This is the straight middle of a massage robot's upper arm. It joins two turned end pieces, one toward the shoulder and one toward the elbow.

- Each end piece has a spigot 62.3 mm across and 26 mm long. The shoulders behind the spigots stand 236 mm apart.
- Each spigot has two M4 threads on opposite sides, 13 mm from its shoulder, all four in one plane.
- Three loose leads, 2 mm each, run through the middle and must not chafe.
- The joint drives can put 200 N m into the arm at peak, in bending or in torsion.
- Under the 100 N m of the stretched arm it may bend by 0.15° at most, or the tool drifts.
- The arm hangs from a moving carriage, so mass counts.
- Used indoors near massage oil. One station needs one; 20 are built a year.

Bending stiffness for little mass points to a thin, wide tube. Drawn aluminium 6061 tube, 66.675 mm across with a 2.1 mm wall, needs only sawing to 236 mm, drilling and, where its bore comes tight, a light cut inside both ends.

Its nominal bore of 62.475 mm leaves 0.15 mm on the spigots' diameter for adhesive. The tolerances of drawn tube on diameter and wall can use up that gap, so each bore is measured before gluing, and a tight one is bored to 62.475 mm, 27 mm deep from each end. The bond carries the load: 200 N m of torsion on one spigot gives about 1.3 MPa of shear over its 26 mm length. Two 4.5 mm holes at each end, 13 mm in, take M4 screws that hold the parts while the adhesive cures and back it up afterwards.

At 200 N m the section modulus of 6,080 mm³ across the holes gives 33 MPa. At 100 N m the tube bends by ML/EI = 0.0015 rad, or 0.09°, inside the limit.

The inside is plain, with no edge along the leads' way. Black paint protects the outside from oil.

CAD program (OpenSCAD, mm):

```openscad
// Upper arm tube.

$fn = 192;

CLEAR_4 = 4.5;
ELBOW_SINK = 11;
ELBOW_REACH = 53;
UPPER_TUBE = 66.675;
TUBE_WALL = 2.1;
CUP_SPIGOT = 26;
UPPER_ARM = 390;
ROOT_CUP = 36 + 24;  // straight + cone
END_CUP = 14 + 16;
eps = 0.01;

d = UPPER_TUBE;
length = UPPER_ARM - ELBOW_SINK - ELBOW_REACH - ROOT_CUP - END_CUP;

module make_ring(inside, outside, low, high) {
    translate([0, 0, low])
        difference() {
            cylinder(d = outside, h = high - low);
            translate([0, 0, -eps])
                cylinder(d = inside, h = high - low + 2 * eps);
        }
}

difference() {
    make_ring(d - 2 * TUBE_WALL, d, 0, length);

    // Screw holes through both walls, for the cup's spigot at each end
    for (z = [CUP_SPIGOT / 2, length - CUP_SPIGOT / 2])
        translate([0, 0, z])
            rotate([0, 90, 0])
                cylinder(d = CLEAR_4, h = d + 2, center = true);
}
```
